- Sits between the end of a steel M4 clamp screw and a live busbar at 720 V: it passes on the clamping force and keeps the screw dead.
- Screw end: 4.0 mm diameter, with a 0.5 mm chamfer down to 3.1 mm. The fitter puts the part on by hand after the screw has come through its thread, and it must not drop off.
- Force: 250 N along the screw.
- Creepage from bar to screw: at least 12 mm.
- Room: the edge of a plastic case is 3.7 mm behind the screw's axis, starting 16 mm above the bar; below that the space is open.
- V-0, −5 to +50 °C.
- 40,000 a year.

This is a small closed cap, loaded in compression, so I mould it in glass-filled PA6, parted at the mouth with one core for the bore, grooved at its tip for three small ribs.

Creepage sets the length. At 13 mm long and 8 mm across the mouth, the way from the bar up the outside and in to the screw is 13 + 1.8 = 14.8 mm. It also ends below the case's edge, which a cap this wide would otherwise touch.

The bore is 10.5 mm deep and tapers from 4.3 to 4.1 mm, so it starts freely on the screw. Three ribs 0.5 mm wide along its innermost 4 mm hold the cap on; at the closed end they leave a 3.7 mm circle between their tips. A plain taper from 4.0 to 3.8 mm would not surely stay on: an M4 thread measures 3.84 to 3.98 mm outside, and such a bore is 3.83 mm where the full thread ends, so a thin screw would be held by only 0.01 mm, which a moulding spread of 0.05 mm takes away. Into the ribs the thread bites by at least 3.84 - 3.76 = 0.08 mm across, with that spread already taken off.

The closed end is 2.5 mm thick. The screw's 3.1 mm point presses on it with 250 / 7.5 = 33 MPa, and the wider outer end spreads the force over the bar at about 8 MPa.

The model, in OpenSCAD:

```openscad
// Screw tip. Pushed on the clamp screw, whose thread bites into ribs in the bore; origin in the mouth, z toward the bar, so upside down from its place in use.

$fn = 96;

root_r = 0.6;
draft_angle = 1;
pin_draft = 0.5;
bore_d = 4.3; // clear of an M4 thread all the way down
tip_d = 8;
tip_l = 13;
tip_floor = 2.5;

// Grip ribs at the closed end of the bore
rib_d = 3.7; // circle between their tips, at the floor
rib_w = 0.5;
rib_l = 4;
rib_sink = 0.5; // into the wall and the floor

bore_l = tip_l - tip_floor;
arc_steps = 24;

// Centre of the rounding, tangent to the drafted side and the flat end
round_z = tip_l - root_r;
round_x = tip_d / 2 - round_z * tan(draft_angle) - root_r / cos(draft_angle);

// Ribs, drafted like the bore so that the core pulls straight out
for (angle = [0, 120, 240])
    rotate(angle)
        rotate([90, 0, 0])
            linear_extrude(height = rib_w, center = true)
                polygon([
                    [rib_d / 2 + rib_l * tan(pin_draft), bore_l - rib_l],
                    [bore_d / 2 + rib_sink, bore_l - rib_l],
                    [bore_d / 2 + rib_sink, bore_l + rib_sink],
                    [rib_d / 2, bore_l + rib_sink],
                    [rib_d / 2, bore_l]
                ]);

rotate_extrude()
    polygon(concat(
        [
            [0, bore_l],
            [bore_d / 2 - bore_l * tan(pin_draft), bore_l],
            [bore_d / 2, 0],
            [tip_d / 2, 0]
        ],
        [
            for (i = [0 : arc_steps])
                let (a = draft_angle + (90 - draft_angle) * i / arc_steps)
                [round_x + root_r * cos(a), round_z + root_r * sin(a)]
        ],
        [[0, tip_l]]
    ));
```
